In each post of a car lift hangs a strip on which a sprung catch sets down the parked platform, at heights 100 mm apart with the highest bearing edge 2,017 mm above the floor and the lowest at 217 mm. An M20 stud with its foot at 2,295 mm carries the strip, an M10 bolt steadies it at 60 mm, and it has a space 96 mm wide and 17 mm deep to itself. The catch's nose is 15 mm thick and 30 mm tall where it enters, sits 16 mm to one side of the middle and brings 18.5 kN; an emergency catch of the same size enters on the middle, and 2,400 strips are needed a year.

The strip hangs in tension, so a flat bar with windows is enough. I laser it from 10 mm S355, 80 mm wide, with 19 windows of 56 x 60 mm. The off-centre nose reaches 23.5 mm from the middle, which leaves 4.5 mm to the window's side.

That nose puts 13.6 kN into the nearer side strip, 12 x 10 mm, or 113 MPa. The rungs are 40 mm deep; as a simple beam across the window, a rung sees 65 MPa. The windows have 4 mm corner radii, since sharp ones would start cracks.

At the top a slot 20.2 mm wide and 55 mm deep takes the stud, which is welded along both sides, front and back, so the pull stays in the strip's plane. The foot has a hole tapped M10.

CAD program (CadQuery, mm):

```python
"""Ladder. z is the height above the floor."""

import cadquery as cq

FOOT_Z = 60
LADDER_W = 80
LADDER_T = 10
LADDER_Z = (35, 2350)
WINDOW_W, WINDOW_H, RUNG_PITCH, RUNGS = 56, 60, 100, 19
STUD_D = 20
STUD_Z = 2295
BEAM_Z = 1920
SHAFT = (45, 182)
HOVER = 10
FOOT = [(-12, -40), (12, -75), (47, -75), (47, -70), (35, -45), (20, 0)]
TOP_RUNG = BEAM_Z + SHAFT[1] + FOOT[1][1] - HOVER

windows = (
    cq.Workplane("XZ")
    .pushPoints([(0, TOP_RUNG + WINDOW_H / 2 - i * RUNG_PITCH) for i in range(RUNGS)])
    .box(WINDOW_W, WINDOW_H, LADDER_T)
    .edges("|Y")
    .fillet(4)
)

ladder = (
    cq.Workplane("XZ")
    .pushPoints([(0, sum(LADDER_Z) / 2)])
    .rect(LADDER_W, LADDER_Z[1] - LADDER_Z[0])
    .extrude(LADDER_T / 2, both=True)
    .edges("|Y")
    .fillet(5)
    .pushPoints([(0, (STUD_Z + LADDER_Z[1]) / 2)])
    .rect(STUD_D + 0.2, LADDER_Z[1] - STUD_Z)
    .extrude(LADDER_T / 2, combine="cut", both=True)
    .pushPoints([(0, FOOT_Z)])
    .circle(10 / 2)
    .extrude(LADDER_T / 2, combine="cut", both=True)
    .cut(windows)
)

result = ladder
```
